The intake valve of a screw compressor has one moving part. Suction pulls it down to open; a spring and control air push it up to shut.

Heights are from the floor of its cylinder.

- Cylinder: 25 mm bore, open at the top at 22 mm. Control air enters through a 4 mm hole centred at 5 mm, and must get under the piston in every position.
- Seat: a flat rubber ring, bore 44 mm, underside at 37 mm. Room round the valve: 62 mm diameter.
- Travel: 10 mm.
- Spring: 9 mm outside, standing on the floor; 30 mm long and 3 N when shut, 4.3 N when open.
- Piston lip seal: 25 × 19 × 2.55 mm.
- A screw-in check valve, M6 with an 8 mm hexagon on the seat's side, must bleed air past the shut valve.
- Worst pressure from below when shut: 12.5 bar, with hot oil mist.
- 1,500 a year.

Without control air, 3 N of spring must hold this valve up, so weight matters. In 6061-T6 it weighs about 42 g and takes 0.4 N of that; steel would take 1.2 N. It is turned from bar and hard anodised, because the piston rubs in its bore.

- **Disc.** 50 mm overlaps the seat by 3 mm all round. At 12.5 bar, 1.25 × 1,520 = 1,900 N presses on it. Even with all of that at the seat's edge, 4 mm of thickness sees 1,900 × 9.6 / (78 × 4² / 6) = 88 MPa.
- **Nose.** It ends 10 mm above the floor and stops the travel there. At 17 mm diameter and 5 mm high, it leaves a ring of space that the control air can always enter.
- **Spring pocket.** 10 mm wide and 20 mm deep, it holds the whole spring when the valve is open.
- **Check valve.** Its thread sits at radius 16.8 mm. There the thread clears the piston by 1.3 mm and the hexagon clears the seat by 0.6 mm.

The part in CadQuery (millimetres):

```python
"""Intake poppet. z = 0 is the lower face of the valve's body, 4 mm below the cylinder's floor."""

import cadquery as cq

GASKET_SHEET = 1
INTAKE_H = 42
INTAKE_LIFT = 10
INTAKE_PISTON = 25
CYLINDER_Z = (4, 26)
BLEED_R = 16.8
BLEED_THREAD = 6
POPPET_POCKET = 10
POPPET_NOSE = (17, 5)
POPPET_DISC = (50, 4)
LIP_GROOVE = (INTAKE_PISTON - 6, 2.8)
LIP_SEAL_Z = 22
POPPET_TOP = INTAKE_H - GASKET_SHEET
SPRINGS = {  # wire, outside diameter, active coils, free and fitted length
    "Intake spring": (0.6, 9, 18, 55, 30),  # 3 N shut, 4.3 N open
    "Valve spring": (2.5, 18, 6, 39, 32),  # this spring and those below belong to other parts of the machine
    "Check spring": (0.5, 5, 14, 25, 15),
    "Thermostat spring": (1.5, 15.5, 7, 50, 38),
}

foot, piston, (head, t), (groove, width) = CYLINDER_Z[0] + INTAKE_LIFT, INTAKE_PISTON - 0.1, POPPET_DISC, LIP_GROOVE
skirt = foot + POPPET_NOSE[1]
rim = 0.5  # chamfer of the piston's skirt and the head

# Half section: radius, height
profile = [
    (0, foot),
    (POPPET_NOSE[0] / 2, foot),
    (POPPET_NOSE[0] / 2, skirt),
    (piston / 2 - rim, skirt),
    (piston / 2, skirt + rim),
    (piston / 2, LIP_SEAL_Z),
    (groove / 2, LIP_SEAL_Z),
    (groove / 2, LIP_SEAL_Z + width),
    (piston / 2, LIP_SEAL_Z + width),
    (piston / 2, POPPET_TOP - t),
    (head / 2, POPPET_TOP - t),
    (head / 2, POPPET_TOP - rim),
    (head / 2 - rim, POPPET_TOP),
    (0, POPPET_TOP),
]
poppet = cq.Workplane("XZ").polyline(profile).close().revolve(360, (0, 0, 0), (0, 1, 0))

# Spring pocket, open at the foot
pocket = (
    cq.Workplane("XY", origin=(0, 0, CYLINDER_Z[0]))
    .circle(POPPET_POCKET / 2)
    .extrude(SPRINGS["Intake spring"][4])
)

# Bleed hole through the disc
bleed_hole = (
    cq.Workplane("XY", origin=(BLEED_R, 0, POPPET_TOP))
    .circle(BLEED_THREAD / 2)
    .extrude(-POPPET_DISC[1])
)

result = poppet.cut(pocket).cut(bleed_hole)
```
